The sliding door of a delivery robot is a curved plastic shell, open at the back and at the foot. Close the back, so goods cannot catch in it and the door becomes stiff; a hand may force its top edge down with 200 N.

Datum: floor and body axis with the door shut, x across, y away from the front, mm. The shell's walls are 3 thick, and it is up to 56 deep inside. The door opens by sliding down 270, and a camera on a stalk then stands inside the shell; the stalk's back is at y = −146.3. Its rear rim is flat at y = −133.5, 290 wide, from z 542 up to 911 in the middle; at the sides the top falls in an arch to z 857.

A steel carrier bears on your part from behind. Its 4.2 mm screws for the door pass at (±122, 549) and (±122, 611) into bosses of the shell. Eight screw heads, 9.5 wide and 2.8 high, stand out of the carrier at x ±62.75 and ±93.25, z 552.5 and 602.5. The bin's mouth stands at y = −128 at its foot and leans back from there; round its top, from z 808 up, a rubber safety edge stands out to y = −128.95. Keep 2 clear. Yearly need: 3,000.

Stiffness comes from the closed section, not from thickness: glued round its rim, a thin flat back turns the shell into a box. The liner is moulded in polycarbonate, which is tough enough for goods thrown against it.

The plate is 2.5 mm thick and has exactly the outline of the shell's rim. Its back lies at y = −131, smooth toward the goods and 3 mm from the foot of the bin's mouth and 2.05 mm from its safety edge.

Ribs 8 mm high stand on the inside, where the shell has room, and pass 4.8 mm behind the camera's stalk: four upright and five level ones, which split the sheet into fields about 70 mm high and 68 to 80 mm wide. They are 1.6 mm thick, two thirds of the plate, so they leave little sink on the visible face.

Eight 11 mm holes let the carrier's screw heads sink in, so the carrier bears flat. Four 4.5 mm holes pass the door's screws, which clamp the liner between shell and steel at the foot, where the load leaves the door.

The model, in build123d:

```python
"""Door liner. The door's flat back: it shuts the bin's mouth, keeps goods out of the shell's hollow, and makes the door a stiff box."""

from functools import cache
from math import radians, tan
from build123d import *

BACK = (0, 1, 0)
WALL = 3
DRAFT = 1
PANEL_Y, PANEL_R = 14, 213  # axis and outer radius of the robot's curved front panel, behind which the door slides down
DOOR_GAP = 3  # from the door to that panel, and to the robot's cap round the door's top
DOOR_R, DOOR_ROUND, DOOR_EDGE_Y = PANEL_R - WALL - DOOR_GAP, 54, -133.5
DOOR_Z, DOOR_TOP, DOOR_TRAVEL = 542, 911, 270
LINER_T, LINER_RIB, LINER_RIB_X, LINER_RIB_Z = 2.5, (1.6, 8), (-108, -40, 40, 108), (578, 650, 720, 790, 860)
CLEAR = {3: 3.4, 4: 4.5, 5: 5.5, 6: 6.6}
PLATE_T = 6
DECK_Z = 252
SHELF_Z = 627
DECK_TOP = DECK_Z + PLATE_T
SIDES = (-1, 1)
DOOR_SCREWS = [(s * 122, z) for z in (549, 611) for s in SIDES]
ROD_X = 78
BLOCK = (42, 28, 70)
BLOCK_PITCH = (30.5, 50)
CUSHION_L = (SHELF_Z - DECK_TOP - BLOCK[2] - DOOR_TRAVEL) / 2
BLOCK_Z = SHELF_Z - CUSHION_L - BLOCK[2] / 2


def corners(at, pitch):
    return [(at[0] + s * pitch[0] / 2, at[1] + t * pitch[1] / 2) for t in SIDES for s in SIDES]


BLOCK_SCREWS = [p for s in SIDES for p in corners((s * ROD_X, BLOCK_Z), BLOCK_PITCH)]


def block(x0, x1, y0, y1, z0, z1):
    return Solid.make_box(x1 - x0, y1 - y0, z1 - z0, Plane((x0, y0, z0)))


def peg(at, way, d, length, draft=0.0):
    """A cylinder from a point along a direction; with draft it widens on the way."""
    plane = Plane(at, z_dir=way)
    if draft:
        return Solid.make_cone(d / 2, d / 2 + length * tan(radians(draft)), length, plane)
    return Solid.make_cylinder(d / 2, length, plane)


def facing(y):
    """The sketch plane at y, with x to the right and z up; its normal points to -y."""
    return Plane.XZ.offset(-y)


@cache
def door_body(inset=0.0):
    """A cylinder with a rounded top; the door is the part of it in front of the bin."""
    with BuildPart() as body:
        with BuildSketch(Plane((0, PANEL_Y, 0), x_dir=(0, 1, 0), z_dir=(1, 0, 0))) as section:
            with Locations((0, DOOR_Z - 60)):
                Rectangle(DOOR_R - inset, DOOR_TOP - DOOR_Z + 60 - inset, align=Align.MIN)
            fillet(section.vertices().group_by(Axis.X)[-1].sort_by(Axis.Y)[-1], DOOR_ROUND - inset)
        revolve(axis=Axis((0, PANEL_Y, 0), (0, 0, 1)))
    return body.part


def door_outline(grow=0.0):
    return (door_body(-grow) & block(-200, 200, -250, DOOR_EDGE_Y, DOOR_Z, 1000)).faces().sort_by(Axis.Y)[-1]


def bore(d, way, depth, points):
    for at in points:
        add(peg(at, way, d, depth), mode=Mode.SUBTRACT)


xs, zs, (thick, high) = LINER_RIB_X, LINER_RIB_Z, LINER_RIB
with BuildPart() as liner:
    extrude(door_outline(), amount=LINER_T, dir=BACK)
    with BuildSketch(facing(DOOR_EDGE_Y)):
        with Locations(*((x, (zs[0] + zs[-1]) / 2) for x in xs)):
            Rectangle(thick, zs[-1] - zs[0] + 20)
    extrude(amount=high, taper=DRAFT)
    with BuildSketch(facing(DOOR_EDGE_Y)):
        with Locations(*((0, z) for z in zs)):
            Rectangle(xs[-1] - xs[0] + 20, thick)
    extrude(amount=high, taper=DRAFT)
    bore(CLEAR[4], BACK, LINER_T, [(x, DOOR_EDGE_Y, z) for x, z in DOOR_SCREWS])
    bore(11, BACK, LINER_T, [(x, DOOR_EDGE_Y, z) for x, z in BLOCK_SCREWS])

result = liner.part
```
